- Turns the cylinder barrel of a hydraulic pump: 780 Nm at 1,500 rpm, in mineral oil.
- Positions run rearward from the pump's mounting face, x=0.
- Coupling end to ISO 3019-2: 50 mm across, 82 long, tip at x=-92, key 14x9x70 mm, M16 centre thread.
- Lip seal for 55 mm nominal, x=-3.5 to 3.5, changed from the front.
- Front roller bearing: inner ring 55 mm bore, x=8 to 33, pushed on from the coupling end.
- Rear roller bearing: inner ring 25 mm bore, 38.1 mm over its rib, x=212.7 to 236.7.
- The shaft locates both rings endwise.
- The barrel's hub starts at x=78. It slides on over the fitted rear ring and must stay free to move along the shaft.
- The pistons push the barrel sideways with 23.7 kN on average at x=93, and the shaft carries this.
- One per pump, 2,000 pumps a year.

Torque and side force meet at the barrel, so that is where the shaft is sized. It is 42CrMo4, turned, hobbed, hardened and ground. For hobbing and grinding it is held between 60° centres: a countersink 23 mm across at the mouth of the M16 hole, and a centre hole 8.5 mm across in the tail. A plain hole and a plain tail would leave nothing to hold it true by. The countersink is 6 mm deep and leaves 26 mm of thread.

An involute spline drives the barrel and lets it slide. It ends at x=108, which gives 30 mm of engagement centred on x=93, so the side force does not tip the barrel. With module 1.5 and 30 teeth the root is 41.25 mm across. The front bearing takes 15.3 kN at a lever of 72.5 mm, and 1,110 Nm / 6,890 mm³ makes about 161 MPa in bending. Torsion adds 780 Nm / 13,780 mm³ = 57 MPa. The root is also larger than the rear ring's 38.1 mm rib, so the hub passes over it.

Waists of 41 mm on both sides lie just below the root and let the hob run out.

The seal track is 54.8 mm, so the 55 mm bearing ring passes without scraping it. A 68 mm collar stops the front ring and a 33 mm shoulder the rear one.

The model, in CadQuery:

```python
"""Shaft, drawn along z: z here is the brief's x, rearward from the pump's mounting face."""

import cadquery as cq
from math import acos, cos, degrees, pi, radians, sin, tan

SEAL_TRACK_D = 54.8
FRONT_BEARING_BORE, FRONT_BEARING_WIDTH, FRONT_BEARING_X = 55, 25, 8  # ISO 15, NJ 2211: 9,000 hours at full power
REAR_BEARING_BORE, REAR_BEARING_WIDTH, REAR_BEARING_X = 25, 24, 237  # ISO 15, NJ 2305: the barrel slides off over its inner ring
END_PLAY = 0.3  # the shaft floats between the two inner rings' ribs
BEARING_GRIP = 0.02  # m5 on the shaft, N7 in the castings; the bearings have C3 clearance for it
FRONT_SEAT_R, REAR_SEAT_R = (FRONT_BEARING_BORE + BEARING_GRIP) / 2, (REAR_BEARING_BORE + BEARING_GRIP) / 2
PIVOT_X = 93
BARREL_HUB_X = 78
MODULE = 1.5
TEETH = 30
FLANK = 25
SPLINE_X = 72
SPLINE_D, WAIST_D, COLLAR_D = MODULE * (TEETH + 2), 41, 68
SPLINE_END_X = 2 * PIVOT_X - BARREL_HUB_X  # centres the spline under the pistons' side force, so the barrel does not tip
SHAFT_D, SHAFT_TIP_X, SHAFT_STEP_X, SHAFT_TAIL_X = 50, -92, -10, 238
KEY_W = 14
KEY_H = 9
KEY_L = 70
KEY_DEPTH = 5.5
KEY_X = -52
KEYWAY_W = KEY_W - 0.03  # P9
POINT = 0.18


def polar(r, angle):
    return r * cos(radians(angle)), r * sin(radians(angle))


FRONT_COLLAR_X, REAR_SHOULDER_X = FRONT_BEARING_X + FRONT_BEARING_WIDTH, REAR_BEARING_X - REAR_BEARING_WIDTH - END_PLAY
SHAFT_FRONT = [(SHAFT_D / 2 - 1.5, SHAFT_TIP_X), (SHAFT_D / 2, SHAFT_TIP_X + 1.5), (SHAFT_D / 2, SHAFT_STEP_X),
               (SEAL_TRACK_D / 2 - 1, SHAFT_STEP_X), (SEAL_TRACK_D / 2, SHAFT_STEP_X + 3), (SEAL_TRACK_D / 2, FRONT_BEARING_X - 0.5), (FRONT_SEAT_R, FRONT_BEARING_X),
               (FRONT_SEAT_R, FRONT_COLLAR_X), (COLLAR_D / 2, FRONT_COLLAR_X), (COLLAR_D / 2, FRONT_COLLAR_X + 5)]
SHAFT_WAIST = [(SPLINE_D / 2, FRONT_COLLAR_X + 9), (WAIST_D / 2, FRONT_COLLAR_X + 19), (WAIST_D / 2, SPLINE_X - 8), (SPLINE_D / 2, SPLINE_X)]
SHAFT_REAR = [(SPLINE_D / 2, SPLINE_END_X), (WAIST_D / 2, SPLINE_END_X + 8), (WAIST_D / 2, REAR_SHOULDER_X - 8), (REAR_SEAT_R + 4, REAR_SHOULDER_X),
              (REAR_SEAT_R, REAR_SHOULDER_X), (REAR_SEAT_R, SHAFT_TAIL_X - 1), (REAR_SEAT_R - 1, SHAFT_TAIL_X)]
THREAD_D, THREAD_DEPTH, THREAD_DRILL_D, THREAD_DRILL_DEPTH = 16, 32, 14, 40  # M16
THREAD_CENTRE_D, TAIL_CENTRE_D, TAIL_PILOT_D, TAIL_PILOT_DEPTH = 23, 8.5, 4, 8  # DIN 332: the shaft is hobbed and ground between these
CENTRE_SLOPE = tan(radians(30))  # 60 degree centres


def turned(outline):
    """Solid of revolution about z under an outline."""
    points = [(0, outline[0][1]), *outline, (0, outline[-1][1])]
    return cq.Workplane("XZ").polyline(points).close().revolve(360, (0, 0), (0, 1))


def half_tooth(r):
    """Half the angle that an involute spline tooth takes at this radius."""
    pressure = acos(MODULE * TEETH / 2 * cos(radians(FLANK)) / r)
    return degrees(pi / 2 / TEETH + tan(radians(FLANK)) - radians(FLANK) - tan(pressure) + pressure)


radii = (MODULE * (TEETH / 2 - 1.25), MODULE * TEETH / 2, SPLINE_D / 2 + 0.2)
left = [polar(r, half_tooth(r)) for r in radii]
right = [polar(r, 360 / TEETH - half_tooth(r)) for r in radii]
gap = (
    cq.Workplane("XY", origin=(0, 0, SPLINE_X - 8))
    .moveTo(*left[0])
    .threePointArc(left[1], left[2])
    .lineTo(*right[2])
    .threePointArc(right[1], right[0])
    .close()
    .extrude(SPLINE_END_X - SPLINE_X + 16)
)
gaps = cq.Workplane("XY").polarArray(0, 0, 360, TEETH).eachpoint(gap.val())

keyway = (
    cq.Workplane("YZ", origin=(SHAFT_D / 2 - KEY_DEPTH, 0, KEY_X))
    .slot2D(KEY_L, KEYWAY_W, 90)
    .extrude(KEY_H)
)

coupling_screw = (
    cq.Workplane("XZ", origin=(0, 0, SHAFT_TIP_X))
    .polyline([
        (0, 0),
        (THREAD_CENTRE_D / 2, 0),
        (THREAD_D / 2, (THREAD_CENTRE_D - THREAD_D) / 2 / CENTRE_SLOPE),
        (THREAD_D / 2, THREAD_DEPTH),
        (THREAD_DRILL_D / 2, THREAD_DEPTH),
        (THREAD_DRILL_D / 2, THREAD_DRILL_DEPTH),
        (0, THREAD_DRILL_DEPTH + POINT * THREAD_DRILL_D),
    ])
    .close()
    .revolve(360, (0, 0), (0, 1))
)

tail_centre = (
    cq.Workplane("XZ", origin=(0, 0, SHAFT_TAIL_X))
    .polyline([
        (0, -TAIL_PILOT_DEPTH - POINT * TAIL_PILOT_D),
        (TAIL_PILOT_D / 2, -TAIL_PILOT_DEPTH),
        (TAIL_PILOT_D / 2, -(TAIL_CENTRE_D - TAIL_PILOT_D) / 2 / CENTRE_SLOPE),
        (TAIL_CENTRE_D / 2, 0),
        (0, 0),
    ])
    .close()
    .revolve(360, (0, 0), (0, 1))
)

result = turned(SHAFT_FRONT + SHAFT_WAIST + SHAFT_REAR).cut(gaps).cut(keyway).cut(coupling_screw).cut(tail_centre)
```
